Design the pin that carries one end of a mobile robot's front bumper and works its stop switch. Take the bumper's mounting face as zero and measure rearward, with the bumper out. An M3 screw comes through the bumper and reaches 5 mm past zero. A fixed bracket offers an opening 11.3 mm high from 3.5 to 10.7 mm, then a spring pocket 9.6 mm across and 12 mm deep, then a 6.3 mm bore that ends at 30.7 mm. The spring is 9 mm outside, of 0.6 mm wire. Travel is 2.7 mm between positive stops both ways, and the switch lever waits at 34.7 mm; its switching point must be adjustable from the front. The worst push is 60 N, the place is damp, and 400 are needed a year.

Everything here but two flats is round and on one axis, so it is a bar-turned part, in 303 stainless because of the damp. An 11 mm collar, 8 mm long, runs in the bracket's front opening, and a 6 mm stem in the rear bore. The two bearing places span 27 mm, which keeps the pin from tilting and jamming.

The collar's back seats the spring and meets the bracket after 2.7 mm: that is the inner stop. A clip in a 5 mm groove at 30.7 mm is the outer one. The pin is 33.2 mm long.

The front has an M3 thread for the bumper's screw. The tail has another for a set screw that strikes the lever. A 2.5 mm hole joins them, so with the front screw out a key reaches the set screw. Only the spring's friction would keep a wholly round pin from turning, and a set screw tight enough to keep its setting would take the pin round with it. So the collar has two flats, above and below, 10 mm apart and milled along its whole length. To hold them, the bracket's designer is asked to bring the opening down from 11.3 to 10.3 mm high, flat above and below and no narrower than now; the pin can then turn by about 4° either way. At 11.3 mm the 11 mm collar would still turn freely. At the groove 1 mm of wall remains round the thread.

The model, in build123d:

```python
"""Bumper guide. Along z from the face that carries the bumper. A key reaches through it to the striker in its tail"""

from build123d import *

HEAD = (Align.CENTER, Align.CENTER, Align.MAX)
DOWN = (0, 0, -1)
PITCH = {2.5: 0.45, 3: 0.5, 4: 0.7, 5: 0.8, 6: 1, 8: 1.25}
LEAD_IN = 0.4
M3_DEEP = 9
SHORT_THREAD = 7
PIN_GROOVE = (5, 0.75)
BUMPER_TRAVEL = 2.7
CARRIER_BACK = -279
GUIDE_D = 6
GUIDE_COLLAR = (11, 8)
GUIDE_FLATS = 10  # across the collar's flats, which the bracket's opening holds while the key turns the striker
GUIDE_FACE = CARRIER_BACK + GUIDE_COLLAR[1] + BUMPER_TRAVEL
GUIDE_BLOCK = (28, 20, 26)
GUIDE_TIP = 2.5
GUIDE_END = GUIDE_FACE + GUIDE_BLOCK[1] + GUIDE_TIP
GUIDE_L = GUIDE_END - CARRIER_BACK


def facing(point, way, x_dir=None):
    """The place at point whose z runs along way."""
    return Location(Plane(point, x_dir=x_dir, z_dir=way))


def tapped(d, depth):
    """A blind thread at the current locations, with its core hole three pitches deeper."""
    Cylinder(d / 2, depth, align=HEAD, mode=Mode.SUBTRACT)
    Cylinder((d - PITCH[d]) / 2, depth + 3 * PITCH[d], align=HEAD, mode=Mode.SUBTRACT)


def blind(d, depth):
    Cylinder(d / 2, depth, align=HEAD, mode=Mode.SUBTRACT)


def section(*points):
    """Half of a round piece's section, from radius and height."""
    with BuildSketch(Plane.XZ) as half:
        Polygon(*points, align=None)
    return half.sketch


(collar_d, collar), r, groove = GUIDE_COLLAR, GUIDE_D / 2, GUIDE_L - GUIDE_TIP
with BuildPart() as guide:
    revolve(section((0, 0), (collar_d / 2, 0), (collar_d / 2, collar), (r, collar), (r, groove), (PIN_GROOVE[0] / 2, groove), (PIN_GROOVE[0] / 2, groove + PIN_GROOVE[1]),
                    (r, groove + PIN_GROOVE[1]), (r, GUIDE_L - LEAD_IN), (r - LEAD_IN, GUIDE_L), (0, GUIDE_L)), Axis.Z)
    Box(GUIDE_FLATS, 2 * collar_d, 2 * GUIDE_L, mode=Mode.INTERSECT)  # the flats lie above and below; x is upright in the robot
    with Locations(facing((0, 0, 0), DOWN)):
        tapped(3, SHORT_THREAD)
    with Locations((0, 0, GUIDE_L)):
        tapped(3, M3_DEEP)
        blind(3 - PITCH[3], GUIDE_L)

result = guide.part
```
